This is the left side door of a washed-down melon peeler. It keeps people out, lets them look in, and lifts off for cleaning.

Positions are given as distance behind the machine's front / height above the floor, in mm.

- Frame: 60 mm posts at 0 to 60 and 1,440 to 1,500; rails flush with them, centred at heights 820, 1,016 and 1,970. The shut door rests on the frame's outer face.
- Hinges: pin axis at 1,450, 16 outside that face, at heights 1,000 and 1,730, with weld-on leaves.
- Latches: 16 mm bodies at 100 / 1,075 and 100 / 1,693.
- Handle: two M6 screws at 100 / 1,413 and 100 / 1,553.
- Switch magnet: two M4 screws at 82 / 1,855 and 82 / 1,895.
- Top corners: two M6 screws at 160 / 1,887 and 1,340 / 1,887, with button heads outside and nuts inside.
- A clear pane will cover any openings from inside. It hangs on studs with 20 mm round bases and needs 14 mm of depth.
- Mass without pane: at most 22 kg.
- 25 a year.

One sheet of 2 mm stainless 304, laser-cut and folded, gives the whole door without a welded frame. It measures 1,368 × 1,145 mm. The 20 mm rim folded on all four edges stiffens it and rests on the two lower rails. It also leaves 18 mm behind the sheet for the pane's studs.

The view comes through 18 rows of six slots, each 160 × 26 mm, with every other row set over by 60 mm. The rows are 53 mm apart, which leaves 27 mm webs; a 20 mm stud base fits there with 3.5 mm to spare on each side. The slots also take out about 7 kg, and the sheet ends up near 19 kg. On their own, 26 mm slots would let fingers through, so the door relies on its pane.

Holes for handle, latches and magnet are cut in the same laser run. Two further 6.6 mm holes lie in the top corners.

The model, in CadQuery:

```python
"""Left door, drawn lying flat: x is the distance behind the machine's front, y the height above the floor,
and z runs into the machine from the door's outer face."""

import cadquery as cq

SHEET = 2
CLEAR = {4: 4.5, 5: 5.5, 6: 6.6, 8: 9, 10: 11}  # ISO 273 medium
DEPTH = 1500
HANDLE_PITCH = 140
TARGET_PITCH = 40
DOOR_Y0, DOOR_Y1, DOOR_Z0, DOOR_Z1, DOOR_DEPTH = 66, 1434, 790, 1935, 20
DOOR_SLOTS = dict(length=160, height=26, pitch=196, columns=6, rise=53, rows=18, first=892, stagger=-60)
DOOR_HANDLE, LATCHES = (100, 1483), {"latch": (100, 1693), "lower latch": (100, 1075)}
DOOR_SCREWS = [(DEPTH / 2 + s * 590, 1887) for s in (-1, 1)]  # a head in each top corner
DOOR_SWITCH_Z = 1875
DOOR_TARGET_Y = 82
SIDES = (-1, 1)


def upright(pitch, about=(0, 0)):
    return [(about[0], about[1] + s * pitch / 2) for s in SIDES]


def channel(plane, offset, length, a, b, depth, t):
    """A sheet with two edges folded up at an inside radius of t, from a to b over the outside."""
    return (
        cq.Workplane(plane)
        .workplane(offset=offset)
        .moveTo(a, depth)
        .lineTo(a, 2 * t)
        .tangentArcPoint((a + 2 * t, 0), relative=False)
        .lineTo(b - 2 * t, 0)
        .tangentArcPoint((b, 2 * t), relative=False)
        .lineTo(b, depth)
        .lineTo(b - t, depth)
        .lineTo(b - t, 2 * t)
        .tangentArcPoint((b - 2 * t, t), relative=False)
        .lineTo(a + 2 * t, t)
        .tangentArcPoint((a + t, 2 * t), relative=False)
        .lineTo(a + t, depth)
        .close()
        .extrude(length)
    )


def tray(x, y, depth, t):
    """A sheet with four folded edges and open corners, by its outside sizes."""
    along_x = channel("YZ", x[0] + 2 * t, x[1] - x[0] - 4 * t, y[0], y[1], depth, t)
    along_y = channel("XZ", -(y[1] - 2 * t), y[1] - y[0] - 4 * t, x[0], x[1], depth, t)
    return along_x.union(along_y)


def slots(middle, t, length, height, pitch, columns, rise, rows, first, stagger=0):
    """Rows of round-ended slots through a sheet, every other row set over."""
    spots = [
        (middle + (c - (columns - 1) / 2) * pitch + (-1) ** r * stagger / 2, first + r * rise)
        for r in range(rows)
        for c in range(columns)
    ]
    return cq.Workplane("XY").pushPoints(spots).slot2D(length, height).extrude(t)


door = (
    tray((DOOR_Y0, DOOR_Y1), (DOOR_Z0, DOOR_Z1), DOOR_DEPTH, SHEET)
    .cut(slots(DEPTH / 2, SHEET, **DOOR_SLOTS))
    .copyWorkplane(cq.Workplane("XY"))
    .pushPoints(upright(HANDLE_PITCH, DOOR_HANDLE) + DOOR_SCREWS)
    .circle(CLEAR[6] / 2)
    .cutBlind(SHEET)
    .pushPoints(upright(TARGET_PITCH, (DOOR_TARGET_Y, DOOR_SWITCH_Z)))
    .circle(CLEAR[4] / 2)
    .cutBlind(SHEET)
    .pushPoints(list(LATCHES.values()))
    .circle(16.3 / 2)
    .cutBlind(SHEET)
)

result = door
```
